This housing tilts in a robot's wrist fork and carries the last drive. Origin: where the tilt axis (y) crosses the tool axis (x).

- Hubs bear at y ±78 on 62 mm pilots, 3 mm long. At -y, ten M10 screws of class 12.9 on an 80 mm circle enter 12 mm; gear oil stands behind them. At +y, five M8 on that circle, and cables enter through a 54 mm bore.
- The drive seats at x 137: spigot 126 mm across, 42 long; sixteen M6 on a 140 mm circle. Its motor reaches back to x -35, and the sockets on it to x -82. The motor's flange, from x 87 to 95, is 92 mm square and 120 mm across its rounded corners. Its plugs are reached from behind.
- A cover, 150 x 138 x 4 mm on a 1.2 mm gasket, closes the rear with four M5 screws, 104 mm apart in y and 96 mm in z.
- Gauges for the zero of the tilt and of the last drive drop into 6 mm seats on top, at x 0, y -36 and at x 120, y 0.
- Room: 160 mm between the cheeks; 130 mm radius behind the tilt axis.

It carries 150 kg, 450 mm ahead and 150 mm aside. The tilt drive peaks at 1,200 N m. 60 a year.

A box open at both ends suits this job: the drive slides in from the front, and hands reach its plugs from the rear. One straight core forms the inside. At 60 a year that means a sand casting, in ductile iron for its toughness and sound threads. Front, rear and both hub faces are milled.

The hub faces stand 156 mm apart, leaving 2 mm to each cheek. Between them a room 128 mm across leaves 14 mm of wall at the hubs and about 10 mm above and below. Behind the ten M10 threads the wall thickens inward to 24 mm. The holes, drilled 18 mm deep, therefore end in solid iron and oil cannot seep through.

Those screws hold the tilt drive by friction: 10 x 48 kN x 0.12 x 0.04 m = 2.3 kN m, against a peak of 1.2.

The front bore is 52 mm deep, though 44 would do for the 42 mm spigot. The motor's flange needs the rest: behind a 44 mm bore its corners would stand in raw iron 122 mm across, with 0.9 mm to spare a side, and a sand casting can be out by more. The 126 mm bore runs to x 85, 2 mm past the flange, and leaves the corners 2.9 mm.

The rear face lies at x -96, and its corners swing at 119 mm radius. With the cover on they swing at 123 mm, within the 130 mm.

CAD program (build123d, mm):

```python
"""Tilt body."""

from math import acos, atan2, cos, dist, pi, radians, sin, tan
from typing import NamedTuple
from build123d import *

FLOOR = Location()
STOCK = 3
PRINT = 45  # how far a core stands out of its casting
LEAD_IN = 0.8
TAPER = 0.05  # a side: the 1:10 electrode taper of ISO 1089
PITCH = {3: 0.5, 4: 0.7, 5: 0.8, 6: 1, 8: 1.25, 10: 1.5, 12: 1.75, 16: 2, 18: 1.5, 20: 2.5, 24: 3, 25: 1.5}
CLEARANCE = {3: 3.4, 4: 4.5, 5: 5.5, 6: 6.6, 8: 9, 10: 11, 12: 13.5, 16: 17.5, 20: 22, 24: 25}
HEAD = {3: 5.5, 4: 7, 5: 8.5, 6: 10, 8: 13, 10: 16, 12: 18, 16: 24, 20: 30}  # ISO 4762
CENTRE = [(0, 0)]
CUT = Mode.SUBTRACT


def X(x):
    """The plane across X, with (y, z) on it; it looks toward +X."""
    return Location(Plane.YZ.offset(x))


def Y(y):
    """The plane across Y, with (x, z) on it; it looks toward -Y."""
    return Location(Plane.XZ.offset(-y))


def Z(z):
    return Pos(0, 0, z)


OVER = Rot(180, 0, 0)


def circle_of(count, d, start=0.0, about=(0, 0)):
    turns = [radians(start + 360 * k / count) for k in range(count)]
    return [(about[0] + d / 2 * cos(a), about[1] + d / 2 * sin(a)) for a in turns]


def corners(x, y, about=(0, 0)):
    return [(about[0] + i * x, about[1] + j * y) for i, j in ((1, 1), (-1, 1), (-1, -1), (1, -1))]


def polygon(at, points):
    return at * Face(Wire.make_polygon([(x, y, 0) for x, y in points]))


def rounded(x0, x1, y0, y1, r):
    """The four corner circles of a rounded rectangle."""
    return [(x1 - r, y1 - r, r), (x0 + r, y1 - r, r), (x0 + r, y0 + r, r), (x1 - r, y0 + r, r)]


def outline(at, circles, grow=0.0):
    """Arcs and their tangents, anticlockwise round circles (x, y, r); a negative radius is a hollow corner."""
    circles = [(x, y, r + grow) for x, y, r in circles]
    if len(circles) == 1:
        x, y, r = circles[0]
        return at * Pos(x, y) * Face(Wire.make_circle(r))
    pairs = list(zip(circles, circles[1:] + circles[:1]))
    normals = [atan2(b[1] - a[1], b[0] - a[0]) - acos((a[2] - b[2]) / dist(a[:2], b[:2])) for a, b in pairs]
    edges = []
    for k, (a, b) in enumerate(pairs):
        start, end = normals[k - 1], normals[k]
        swept = (end - start) % (2 * pi) if a[2] > 0 else -((start - end) % (2 * pi))
        points = [(c[0] + c[2] * cos(t), c[1] + c[2] * sin(t), 0) for c, t in ((a, start), (a, start + swept / 2), (a, end), (b, end))]
        edges += [Edge.make_three_point_arc(*points[:3]), Edge.make_line(*points[2:])]
    return at * Face(Wire(edges))


def turned(profile, at=FLOOR, mode=Mode.ADD):
    """Revolves a half section (r, z) about the z axis of at."""
    revolve(polygon(at * Location(Plane.XZ), profile), Axis(at), mode=mode)


class Cut(NamedTuple):
    """A face, pocket, slit, seat (a fitting bore), drill, ream, tap or taper (a 1:10 socket) at points of a plane. It is depth
    deep, and clears what stands up to over above the plane. size: a diameter, or the circles of an outline. side: -1 works from behind.
    sink: the diameter of a drilled hole's countersink; pointed: it ends in the drill's point."""
    kind: str
    size: object
    at: Location
    side: int
    depth: float
    points: list = CENTRE
    over: float = 0
    sink: float = 0
    pointed: bool = False

    @property
    def spots(self):
        return [self.at * Pos(x, y) * (FLOOR if self.side > 0 else OVER) for x, y in self.points]

    @property
    def drilled(self):
        """How deep the drill before a tap or reamer goes."""
        return self.depth + (2 * PITCH[self.size] if self.kind == "tap" else 0.6 if self.kind == "ream" else 0)


def machine(cuts):
    """Takes the listed features out of the part."""
    tools = []
    for cut in cuts:
        if isinstance(cut.size, list):
            floor = cut.at * Z(-cut.side * cut.depth)
            tools.append([Solid.extrude(outline(floor, cut.size), Plane(floor).z_dir * cut.side * (cut.depth + cut.over))])
            continue
        r = cut.size / 2
        line = [(r, cut.over), (r, -cut.depth)]
        if cut.kind == "seat":
            line[:1] = [(r + LEAD_IN, 0), (r, -LEAD_IN)]
        if cut.sink:
            line[:1] = [(cut.sink / 2, 0), (r, r - cut.sink / 2)]
        if cut.kind == "taper":
            line[1] = (r - TAPER * cut.depth, -cut.depth)
        if cut.kind in ("tap", "ream"):
            core = r - (PITCH[cut.size] / 2 if cut.kind == "tap" else 0.03)
            line += [(core, -cut.depth)] * (cut.kind == "tap") + [(core, -cut.drilled), (0, -cut.drilled - core * tan(radians(20)))]
        else:
            line.append((0, -cut.depth - cut.pointed * r * tan(radians(31))))
        section = [(0, line[0][1]), *line]
        tool = Solid.revolve(polygon(Location(Plane.XZ), section), 360, Axis.Z)
        tools.append([spot * tool for spot in cut.spots])
    for pattern in tools:
        add(pattern, mode=CUT, clean=pattern is tools[-1])


class Screws(NamedTuple):
    """A pattern of ISO 4762 screws whose heads bear on the plane at; they pass grip before their thread starts."""
    d: int
    length: int
    at: Location
    side: int
    points: list
    grip: float

    @property
    def name(self):
        return f"Screw M{self.d}x{self.length}"

    @property
    def spots(self):
        return self.holes().spots

    def within(self, frame):
        return self._replace(at=frame * self.at)

    def holes(self):
        return Cut("drill", CLEARANCE[self.d], self.at, self.side, self.grip + 1, self.points)

    def sunk(self, depth):
        return [Cut("pocket", HEAD[self.d] + 2, self.at, self.side, 0, self.points, depth), self.holes()]

    def tapped(self, through=0.0):
        depth = (through or self.length - self.grip) + 2 * PITCH[self.d]
        return Cut("tap", self.d, self.at * Z(-self.side * self.grip), self.side, depth, self.points)


GASKET_GAP = 1.2
TRAIN_WALL = 26
HUB_PILOT = 62
HUB_SCREWS = Screws(10, 55, Z(17), 1, circle_of(10, 80, 18), 17 + TRAIN_WALL)


class Reducer(NamedTuple):
    """z = 0 is the carrier's face, and the motor lies toward +Z."""
    case: tuple  # where it starts, then steps (diameter, up to z)
    carrier: float
    length: float
    pilot: float
    seal: tuple
    input: tuple  # diameter, from z, to z
    case_screws: Screws
    carrier_screws: Screws

    @property
    def spigot(self):
        return self.case[-1][0]

    @property
    def o_ring_z(self):
        return self.case[-2][1] + 7

    @property
    def bearing(self):
        return self.carrier + 0.04, self.carrier + 14, round(self.length / 7)

    @property
    def bearing_z(self):
        return self.case[0] + self.seal[2] + 2, min(self.length, self.case[-1][1]) - self.bearing[2] - 2


J6_REDUCER = Reducer((4, (154, 29), (126, 71)), 100, 50, 40, (100, 120, 8), (44, 20, 50),
                     Screws(6, 30, Z(11), -1, circle_of(16, 140, 11.25), 18), Screws(10, 30, Z(-14), -1, circle_of(8, 72, 22.5), 14))  # they grip 2.2 and 1.65 kN m


def datums(*spots):
    """Gauge seats; z of each spot points out. A bridge gauge drops into those of two links when their joint stands at zero."""
    return [Cut("ream", 6, at, 1, 9) for at in spots]


CHEEK_Y = 104
J5_TRAIN, J5_IDLE = Y(-CHEEK_Y), Y(CHEEK_Y) * OVER  # z points out of each cheek
TILT_REAR, TILT_FRONT, J6_FACE = -96, 137, 166
J6_GEAR = Pos(J6_FACE, 0) * Rot(0, -90, 0)
TRUNNION_SCREWS = Screws(8, 35, Z(-5), 1, HUB_SCREWS.points[::2], TRAIN_WALL - 5)
TILT_CAP_T = 4
TILT_CAP_SCREWS = Screws(5, 12, Z(TILT_CAP_T), 1, corners(52, 48), TILT_CAP_T + GASKET_GAP)
TILT_CAP_AT = X(TILT_REAR - GASKET_GAP) * OVER
TILT_CUTS = [
    Cut("face", 250, X(TILT_FRONT), 1, 0, over=STOCK + 1),
    Cut("seat", J6_REDUCER.spigot, X(TILT_FRONT), 1, 52),  # and past the corners of the motor's flange
    J6_REDUCER.case_screws.within(J6_GEAR).tapped(),
    Cut("face", 220, TILT_CAP_AT * Z(-GASKET_GAP), 1, 0, over=STOCK + 1),
    TILT_CAP_SCREWS.within(TILT_CAP_AT).tapped(),
    *(cut for at in (J5_TRAIN, J5_IDLE) for cut in (Cut("face", rounded(-125, 165, -110, 110, 12), at * Z(-TRAIN_WALL), 1, 0, over=8),
                                                    Cut("seat", HUB_PILOT, at * Z(-TRAIN_WALL), 1, 4))),
    HUB_SCREWS.within(J5_TRAIN).tapped(),
    Cut("pocket", 54, J5_IDLE * Z(-TRAIN_WALL - 4), 1, 22),
    TRUNNION_SCREWS.within(J5_IDLE).tapped(33),
    *datums(Pos(0, -36, 74), Pos(120, 0, 92)),
]


def tilt_skin():
    with BuildPart() as body:
        loft([outline(X(x), rounded(-y, y, -z, z, r)) for x, y, z, r in
              ((TILT_REAR - STOCK, 79.6, 70, 46), (-58, 80.4, 72, 40), (80, 82.8, 76, 40), (100, 83.2, 91, 56), (TILT_FRONT + STOCK, 83.9, 92, 57))], ruled=True)
    return body.part


def tilt_core():
    with BuildPart() as core:
        turned([(0, TILT_REAR - PRINT), (60, TILT_REAR - PRINT), (62, TILT_REAR - STOCK), (64, -60), (64, 80), (61, 92), (60, TILT_FRONT + STOCK),
                (0, TILT_FRONT + STOCK)], X(0))
        extrude(polygon(Z(-70), [(-64, -66), (64, -66), (52, -54), (-52, -54)]), 140, dir=(0, 0, 1), mode=CUT)  # keeps the hub's threads blind
    return core.part


skin = tilt_skin()
cores = [tilt_core()]
cuts = TILT_CUTS

with BuildPart() as part:
    add(skin)
    for core in cores:
        add(core, mode=CUT)
    machine(cuts)

result = part.part
```
